Each end of a servo motor's rotor needs a part that backs the inner part of the magnets' ends and offers metal to remove when the rotor is balanced.

- Datum: motor axis, and the plane where the magnets end, z = 0, pointing outward.
- It sits on a steel spigot of 70 mm diameter that runs from z = 0 to 3.
- The magnets lie from 49 mm radius outward, up to 53.8 mm at their crowns. Their flux must not be short-circuited.
- The rotor is pushed through a 110 mm bore during assembly.
- Fixed screw ends stand at z = 5, between 47 and 51 mm from the axis.
- The rotor weighs 12 kg, turns at up to 3000 rpm and is balanced to G2.5, so about 95 g mm may remain in all.
- 12,000 a year.

A magnetic steel ring would bridge neighbouring poles, so this one is 304 stainless. A flat ring suits blanking from strip; only the bore is turned, because it is a press fit.

The bore is 69.94 mm, 0.06 under the spigot, and the magnets' epoxy bonds the ring as well. Both mouths are chamfered 0.5 mm, so either face can go first.

At 3 mm thick it ends level with the spigot and 2 mm short of the fixed screws. The 102 mm outside covers the magnets' inner edges and clears the 110 mm bore by 4 mm all round. The web is 16 mm wide, which leaves plenty of room for balancing: an 8 mm spot drilled 2 mm deep at 43 mm radius with a flat-bottomed drill removes 0.8 g, or 34 g mm. An ordinary drill won't do: its point alone is 2.4 mm long, and at that depth takes only 0.2 g.

The model, in build123d:

```python
"""Balance ring. Shields the magnets' ends; it is spot-drilled when the rotor is balanced."""

from build123d import *

LEAD_IN = 0.5
CORE_SPIGOT_D = 70
RING_D, RING_T = 102, 3
SHRINK = 0.06  # interference of the ring on its spigot, across the diameter


def outline(points, plane=Plane.XY):
    """A closed outline through (u, v), or (u, v, corner radius)."""
    area = sum(a[0] * b[1] - a[1] * b[0] for a, b in zip(points, points[1:] + points[:1]))
    with BuildSketch(plane) as sketch:
        Polygon(*[p[:2] for p in (points if area > 0 else points[::-1])], align=None)
        for radius in {p[2] for p in points if len(p) > 2}:
            fillet([sketch.vertices().sort_by_distance((*p[:2], 0))[0] for p in points if p[2:] == (radius,)], radius)
    return sketch.sketch


def half_section(points):
    """A section through (radius, z), to revolve about Z."""
    return outline(points, Plane.XZ)


RING_R = (CORE_SPIGOT_D - SHRINK) / 2
RING_BORE = [(RING_R + LEAD_IN, 0), (RING_R, LEAD_IN), (RING_R, RING_T - LEAD_IN), (RING_R + LEAD_IN, RING_T)]

with BuildPart() as ring:
    revolve(half_section([*RING_BORE, (RING_D / 2, RING_T), (RING_D / 2, 0)]), Axis.Z)

result = ring.part
```
